- Lets filtered water into a pool robot's pump and keeps fingers out. 30,000 a year.
- Datum: the pump motor's face and axis; u across, w rearward.
- Front fixing: two metal posts end at w 17, u ±27, tapped M3.
- Propeller: hub up to 15 mm thick passes through; the 64 mm blades start at w 60.
- Flow tube: starts at w 55, outside 73 mm, bore 67.2. Its two 3.9 mm screws, at u ±40.5, reach forward to w 43 and must hold in this part.
- Water comes from the upper half only, 12 m³/h expected.
- Round passage in the body: 74 mm, with side room for the screw columns.
- No opening may pass a 12 mm test finger.

The guard is a cup: a 3 mm floor screwed to the two posts, and a wall that carries on the flow tube's bore up to the propeller. Polypropylene is enough; the loads are small and chlorine doesn't harm it.

Ten slots cover the upper half, about 16 degrees apart. Each is 30 mm long and 5.7 wide, well under the 12 mm finger. Together they open about 1,700 mm², so 12 m³/h enters at 2.0 m/s.

The slots end at w 51, so that a 4 mm ring joins the bars between them. Slots open at the rear, 4.2 mm wide near the floor and 7.7 at the open end, would need no side slides, but the flow tube wouldn't hold the bars. A finger that presses with 10 N, 6 mm from a bar's free end, would bend it about 6 mm inward and bring its root to 36 MPa, where polypropylene yields; two slots would then become one gap of 17 mm. With both ends held, the same finger in the middle of a bar gives at most 10 N x 30 mm / 4 = 75 N mm. On a section 3.5 mm wide and 2.9 thick that is 15 MPa, and the bar bends about 0.6 mm.

Three side slides form the slots: one pulls straight up, the others 56 degrees to each side of it. The sides of each slot run along its slide's pull, with a little draft; radial ones would lock by up to 1.3 mm.

Columns at ±40.5 take the long screws, with 12 mm of thread. They are cored from the front as well, to keep the walls even. The hole in the floor is 16.6 mm, which clears the hub.

The part in CadQuery (millimetres):

```python
"""Pump guard. Lets water from the filter well in to the propeller."""

import math
import cadquery as cq

SIDES = (1, -1)
WALL = 3
DRAFT = 0.6  # degrees, draft of bores, columns and slots
SLIGHT = math.tan(math.radians(DRAFT))
GUARD_SCREW_X = 27
GUARD_W = 17
TUBE_W = 55
COLUMN_X = 40.5
TUBE_R = 36.5
BORE_R = 33.6
RING_W = 51  # the slots end here, so that a ring joins the bars
SLIDES = {34: (-9.4, 0, 9.4), 90: (-13.8, -4.6, 4.6, 13.8), 146: (-9.4, 0, 9.4)}  # the angle at which each side slide pulls, and the places of its slots across that line

COLUMNS = [(s * COLUMN_X, 0) for s in SIDES]
SCREWS = [(s * GUARD_SCREW_X, 0) for s in SIDES]


def downward(w):
    """A workplane at height w that faces down."""
    return cq.Workplane(cq.Plane(origin=(0, 0, w), xDir=(1, 0, 0), normal=(0, 0, -1)))


guard = (
    cq.Workplane("XZ")
    .polyline([
        (8.3, GUARD_W),
        (TUBE_R - 0.5, GUARD_W),
        (TUBE_R, TUBE_W),
        (BORE_R, TUBE_W),
        (BORE_R - 0.5, GUARD_W + WALL),
        (8.3, GUARD_W + WALL),
    ])
    .close()
    .revolve(360, (0, 0, 0), (0, 1, 0))
)
columns = downward(TUBE_W).pushPoints(COLUMNS).circle(9.8 / 2).extrude(TUBE_W - GUARD_W - 4, taper=DRAFT)
guard = guard.union(columns)

slot_bottom = GUARD_W + WALL + 1
slot = cq.Sketch().rect(5.6, RING_W - slot_bottom).vertices().fillet(1)
for pull, places in SLIDES.items():
    for x in places:
        cutter = (
            cq.Workplane("YZ", origin=(27, x, (slot_bottom + RING_W) / 2))
            .placeSketch(slot)
            .extrude(13, taper=-DRAFT)
            .rotate((0, 0, 0), (0, 0, 1), pull)
        )
        guard = guard.cut(cutter)

screw_holes = cq.Workplane("XY", origin=(0, 0, GUARD_W - 1)).pushPoints(SCREWS).circle(3.2 / 2).extrude(5)
# cored holes, 3.1 across at their middle
pilots = downward(TUBE_W + 1).pushPoints(COLUMNS).circle(3.1 / 2 + 8 * SLIGHT).extrude(16, taper=DRAFT)
bores = downward(TUBE_W - 17.5).pushPoints(COLUMNS).circle(4.2 / 2).extrude(TUBE_W - 17.5 - GUARD_W, taper=-DRAFT)

result = guard.cut(screw_holes).cut(pilots).cut(bores)
```
